- Holds a thin plastic shell at a fixed height over a drone's hub plate, at one of eight screw points.
- Datum: the plate's top face. The underside of the shell's screw well lies 16 mm above it, with a flat at least 10 mm across.
- The plate is 1.5 mm thick and the shell 1.2 mm. Each has a 3.4 mm hole on the post's axis, for M3 x 8 screws from below and from above.
- It carries its share of the shell's weight and of a hand resting on it.
- The nearest screw heads on the plate are about 10 mm from the axis.
- Damp air, vibration; the shell comes off for repairs.
- 960 a year.

This is a spacer with a thread at either end, so I turn it from 6 mm aluminium bar, 16 mm long.

The two screws reach in 6.5 mm from the plate and 6.8 mm from the shell, 13.3 mm together. They can't meet, so one M3 thread right through serves both and saves a second drilling.

A diameter of 6 mm leaves 1.5 mm of wall round the thread, stands wholly on the well's flat, and keeps clear of the neighbouring screw heads. Both ends have a 0.3 mm chamfer, so that no burr holds the post off its seat.

CAD program (FreeCAD, mm):

```python
"""Cover post."""

import FreeCAD as App
import Part
from FreeCAD import Vector

UPPER_T = 1.5
LOWER_TOP = 500
HUB_GAP = 38.5
UPPER_Z = LOWER_TOP + HUB_GAP
UPPER_TOP = UPPER_Z + UPPER_T


def spin(*corners):
    """Revolves the profile (radius, z) about z."""
    points = [Vector(r, 0, z) for r, z in corners]
    face = Part.Face(Part.makePolygon(points + points[:1]))
    return face.revolve(Vector(0, 0, 0), Vector(0, 0, 1), 360)


ROOT_WELL_Z = 556
POST_D = 6
length = ROOT_WELL_Z - UPPER_TOP

spacer = spin((0, 0), (POST_D / 2 - 0.3, 0), (POST_D / 2, 0.3), (POST_D / 2, length - 0.3), (POST_D / 2 - 0.3, length), (0, length))
spacer = spacer.cut(Part.makeCylinder(3 / 2, length))

result = spacer
Part.show(result)
```
